In a benchtop instrument a fan draws air through a tunnel, and a heat sink's fins hang into it from above. This part sends the air between the fins, and also seats the lid latch's spring. Coordinates in mm: x from the middle, y rearward from the footprint's middle, z above the bench.
- Tunnel: front end at y −101.5; 117 wide inside, 120 outside; floor z 28.5, top z 131.
- Fins: x ±46.5, y −95 to 25, z 86 to 131.
- Spring: a post with an M3 end at x 0, z 70, seated at y −103.5, pushes rearward with 16 N, or pulls forward with 46 N if somebody pushes the latch's low end.
- The post also sets where the latch rests. The latch pivots at z 42 and hooks the lid at z 163; its bite must be adjustable at assembly.
- M3 nuts in the floor at (±48, −111.5).
- The latch needs the space ahead of y −118.
- Yearly need: 1,000.

Under the fins the tunnel is open over 117 x 57 mm, more than twice the area of the gaps between them, and most air would take that way. A front wall therefore closes the tunnel up to the fins, and a shelf runs back below them over their full length, 1 mm from their tips.

Both come from one piece of 1.5 mm galvanised sheet, laser-cut and folded. The shelf is bent out of the wall's middle, and strips left at each side close the tunnel beside the fins.

The wall also takes the spring's post through a 3.2 mm hole. At the foot 46 N x 40 mm / 43.5 mm³ gives 42 MPa, so it needs no rib.

The foot's two holes are slots, 2 mm longer than wide. The hooks are 121 / 28 = 4.3 times as far from the pivot as the spring, so sliding the part by 1 mm shifts them by about 4 mm, enough to set the bite: a fold that is 1° out already shifts them by 40 mm x tan 1° x 4.3 = 3 mm. A wall as wide as the tunnel's outside would meet its front end after 0.5 mm, and a foot 1 mm longer would enter the latch's space as soon, which would leave only about 2 mm at the hooks each way. The part is therefore 116 mm wide, 0.5 mm clear of the tunnel's sides, and its side strips end at z 128, where the bends of the tunnel's roof begin, so that the wall can slide 0.5 mm into the tunnel. The foot ends at y −116.5, and stays 0.5 mm short of the latch's space when the part is slid 1 mm forward.

CAD program (CadQuery, mm):

```python
"""Baffle. Shuts the tunnel round the fins, and seats the latch spring; it is slid at assembly to set the hooks' bite."""

import cadquery as cq

SHEET = 1.5
PAN = 27  # outer face of the chassis
FLOOR = PAN + SHEET
LATCH_SPRING_Z = 70
BLOCK_Y = -40
SINK_Z = 141
SINK_T = 10
SINK_TO = 65
FIN_H = 45
DUCT_HALF = 60
THROAT = 48
BAFFLE_Y = -103.5


def strip(half, outer, inner):
    """Sheet that is bent once, with an inner radius of one thickness; outer and inner are the (y, z) lines of its two faces."""
    return (
        cq.Workplane("YZ")
        .polyline([*outer, *reversed(inner)]).close()
        .extrude(half, both=True)
        .edges("|X").edges(cq.selectors.NearestToPointSelector((0, *inner[1])))
        .fillet(SHEET)
        .edges("|X").edges(cq.selectors.NearestToPointSelector((0, *outer[1])))
        .fillet(2 * SHEET)
    )


shelf = SINK_Z - SINK_T - FIN_H - 1
back = BAFFLE_Y + SHEET
front = BAFFLE_Y - 13  # stays out of the latch's space when slid forward
wall_half = DUCT_HALF - SHEET - 0.5  # slides into the tunnel's front end
wall_top = SINK_Z - SINK_T - 2 * SHEET  # where the bends of the tunnel's roof begin

baffle = strip(
    wall_half,
    [(front, FLOOR), (back, FLOOR), (back, wall_top)],
    [(front, FLOOR + SHEET), (BAFFLE_Y, FLOOR + SHEET), (BAFFLE_Y, wall_top)],
)

window = (
    cq.Workplane("XY", origin=(0, BAFFLE_Y, shelf - 5))
    .box(2 * (THROAT + 1), SHEET, SINK_Z - shelf + 5, centered=(True, False, False))
)
baffle = baffle.cut(window)

baffle = baffle.union(strip(
    THROAT - 1,
    [(BLOCK_Y + SINK_TO, shelf), (BAFFLE_Y, shelf), (BAFFLE_Y, shelf - 10)],
    [(BLOCK_Y + SINK_TO, shelf - SHEET), (back, shelf - SHEET), (back, shelf - 10)],
))

# Baffle screws
slots = (
    cq.Workplane("XY", origin=(0, 0, FLOOR))
    .pushPoints([(48, BAFFLE_Y - 8), (-48, BAFFLE_Y - 8)])
    .slot2D(5.4, 3.4, 90)
    .extrude(SHEET)
)
# Latch post
post_hole = (
    cq.Workplane("XZ", origin=(0, back, LATCH_SPRING_Z))
    .circle(3.2 / 2)
    .extrude(SHEET)
)

result = baffle.cut(slots).cut(post_hole)
```
